The soft foam hand of a show robot needs a firm core that joins it to the forearm. The forearm ends in a flat plastic wall 4 mm thick and 29 x 38 mm outside, reached from within by two M4 screws 13 mm apart, with a slight moulding mark 7 mm from the centre, square to the line of the screws and on either side depending on the arm. The palm starts 3 mm below that wall, 34 x 46 mm there and wider further down, and is glued on; the fingers' roots begin 83 mm down. A 2 kg prop acts 75 mm below the wall in any direction, the forearm twists with up to 10 N m, and 1,000 are made a year.

Foam can't hold screws, so the metal takes them and passes the load on over a large glued surface. I turn the stud from 6061-T6 bar in two steps: a collar 22 mm across and 13 long, then a 14 mm stem down to 55 mm, well short of the fingers' roots.

The collar's top 3 mm stand clear of the palm, so the two steps give about 2,540 mm² of glue area round their sides. With 10 N m of twist the glue sees about 0.49 MPa. Whether the foam's skin bears that over years of shows is to be tested.

The collar's end lies flat on the forearm wall. The M4 holes stand 6.5 mm from the centre, with 2.5 mm of metal outside them. The prop's 1.5 N m adds about 80 N at most to a screw. The twist loads them more: 10 N m over 13 mm put about 770 N across each. The plastic can't keep enough clamp for friction to carry that, so at full twist the hand may slip by about 2° from the middle, and by about 4° when the twist reverses, until the screws bear on the sides of the wall's 4.5 mm holes. That puts about 48 MPa on the 4 mm wall, roughly half the strength of damp glass-filled nylon. The screws go in with threadlocker, so that such slips don't work them loose.

Two shallow pockets, 4 mm wide and 2 deep, clear the moulding mark on either side, so one stud fits both arms.

The model, in build123d:

```python
"""Wrist stud, the firm core of the hand. z points up the arm; the forearm wall's outer face is z = -505, and the stud hangs down from it."""

import math
from dataclasses import dataclass, replace
from build123d import *

WRIST_Z = -505
DRAFT, PIN_DRAFT, SHUT_OFF = (math.tan(math.radians(angle)) for angle in (1, 0.6, 3.5))
HOME = Pos(0, 0, 0)
UNIT = {"x": Vector(1, 0, 0), "y": Vector(0, 1, 0), "z": Vector(0, 0, 1)}


def spot(axis, along, u, v):
    """A point of a sketch square to that axis. Sketches read (y, z) on x, (x, z) on y and (x, y) on z."""
    return Vector(*{"x": (along, u, v), "y": (u, along, v), "z": (u, v, along)}[axis])


def both(*spots):
    """The spots and their mirror images across u = 0."""
    return tuple((s * u, *rest) for u, *rest in spots for s in (1, -1))


def closed(runs):
    """A face from (start, middle or None, end) corners, joined by straight lines."""
    edges = []
    for (a, m, b), (c, _, _) in zip(runs, runs[1:] + runs[:1]):
        if m is not None:
            edges.append(Edge.make_three_point_arc(a, m, b))
        if (c - b).length > 1e-6:
            edges.append(Edge.make_line(b, c))
    return Face(Wire(edges))


def outline(*corners):
    """A polygon of (u, v) or (u, v, corner radius)."""
    points, runs = [Vector(c[0], c[1]) for c in corners], []
    for k, (p, c) in enumerate(zip(points, corners)):
        if len(c) == 2 or not c[2]:
            runs.append((p, None, p))
            continue
        a, b = (points[k - 1] - p).normalized(), (points[(k + 1) % len(points)] - p).normalized()
        half = math.acos(a.dot(b)) / 2
        runs.append((p + a * (c[2] / math.tan(half)), p + (a + b).normalized() * (c[2] / math.sin(half) - c[2]), p + b * (c[2] / math.tan(half))))
    return closed(runs)


def rod(axis, a, b, d, u=0, v=0):
    return Solid.make_cylinder(d / 2, abs(b - a), Plane(spot(axis, min(a, b), u, v), z_dir=UNIT[axis]))


def holes(axis, a, b, d, *spots, at=HOME):
    add([at * rod(axis, a, b, d, u, v) for u, v in spots or [(0, 0)]], mode=Mode.SUBTRACT)


def spun(*profile):
    """A solid of revolution about z from (diameter, z) or (diameter, z, corner radius)."""
    return Solid.revolve(Plane.XZ * outline(*((p[0] / 2, *p[1:]) for p in profile)), 360, Axis.Z)


def broken(*profile, edge=0.3, sharp=()):
    """A turned profile of (diameter, z) with its outside corners chamfered, but for the sharp ones."""
    points = [Vector(p[0] / 2, p[1]) for p in profile]
    turn, out = sum(a.cross(b).Z for a, b in zip(points, points[1:] + points[:1])), []
    for k, (p, given) in enumerate(zip(points, profile)):
        a, b = points[k - 1] - p, points[(k + 1) % len(points)] - p
        if len(given) == 2 and given not in sharp and p.X and b.cross(a).Z * turn > 0 and abs(a.dot(b)) < 1e-6 and min(a.length, b.length) > 3.5 * edge:
            out += [(2 * q.X, q.Y) for q in (p + a.normalized() * edge, p + b.normalized() * edge)]
        else:
            out.append(given)
    return out


THREADS = {2: (0.4, 2.4, 3.8, 4.3, 1.5), 2.5: (0.45, 2.9, 4.5, 5.1, 2), 3: (0.5, 3.4, 5.5, 6.1, 2.5), 4: (0.7, 4.5, 7, 7.5, 3),
           5: (0.8, 5.5, 8.5, 9, 4), 6: (1, 6.6, 10, 11, 5), 8: (1.25, 9, 13, 15, 6), 2.9: (1.06, 3.4, 5.6, 6.1, 2)}
TAPPING = 2.9
TAPPING_PILOT = 2.3


@dataclass(frozen=True)
class Screws:
    """Equal screws along an axis. Their heads bear at `head` and look toward `way`; `grip` of clearance hole lies under them."""
    m: float
    length: float
    axis: str
    way: int
    head: float
    grip: float
    spots: tuple
    sunk: bool = False  # countersunk, with the top of the head at `head`
    button: bool = False

    @property
    def size(self):
        return f"{'M' * (self.m != TAPPING)}{self.m}x{self.length}"

    @property
    def kind(self):
        return ("Tapping screw", "TAPPING") if self.m == TAPPING else ("Countersunk screw", "ISO10642") if self.sunk else ("Button screw", "ISO7380") if self.button else ("Screw", "ISO4762")

    def rods(self, d, low, high):
        return [rod(self.axis, self.head + self.way * low, self.head + self.way * high, d, u, v) for u, v in self.spots]

    def cones(self, d, start, end, grows=1):
        """As rods, with draft from the start on."""
        way, length = UNIT[self.axis] * self.way * (end - start), abs(end - start)
        return [Solid.make_cone(d / 2, d / 2 + grows * length * PIN_DRAFT, length, Plane(spot(self.axis, self.head + self.way * start, u, v), z_dir=way)) for u, v in self.spots]

    def raised(self, *lengths):
        """The screws as they sit on spacers of these lengths."""
        return [replace(self, head=self.head + self.way * length, spots=(at,), sunk=True) for at, length in zip(self.spots, lengths)]

    def places(self):
        return [Plane(spot(self.axis, self.head, u, v), z_dir=UNIT[self.axis] * self.way).location for u, v in self.spots]


def tapped(screws, at=HOME, through=0):
    """The thread that the screws enter, drilled four pitches past their tips."""
    tapping = screws.m == TAPPING
    depth = screws.length + (through or (1.5 if tapping else 4 * THREADS[screws.m][0]))
    add([at * r for r in screws.rods(TAPPING_PILOT if tapping else screws.m, -depth, -screws.grip)], mode=Mode.SUBTRACT)


FOREARM_WALL = 4
HAND_SCREWS = Screws(4, 10, "z", 1, WRIST_Z + FOREARM_WALL, FOREARM_WALL, ((0, -6.5), (0, 6.5)))
WRIST_STUD = ((22, 13), (14, 55))  # diameters, and how far each reaches


def wrist_stud_profile():
    (large, collar), (small, length) = WRIST_STUD
    return broken((0, WRIST_Z), (large, WRIST_Z), (large, WRIST_Z - collar), (small, WRIST_Z - collar), (small, WRIST_Z - length), (0, WRIST_Z - length))


with BuildPart() as part:
    add(spun(*wrist_stud_profile()))
    tapped(HAND_SCREWS)
    holes("z", WRIST_Z - 2, WRIST_Z, 4, *both((7, 0)))  # clear of the forearm's gate, on either arm

result = part.part
```
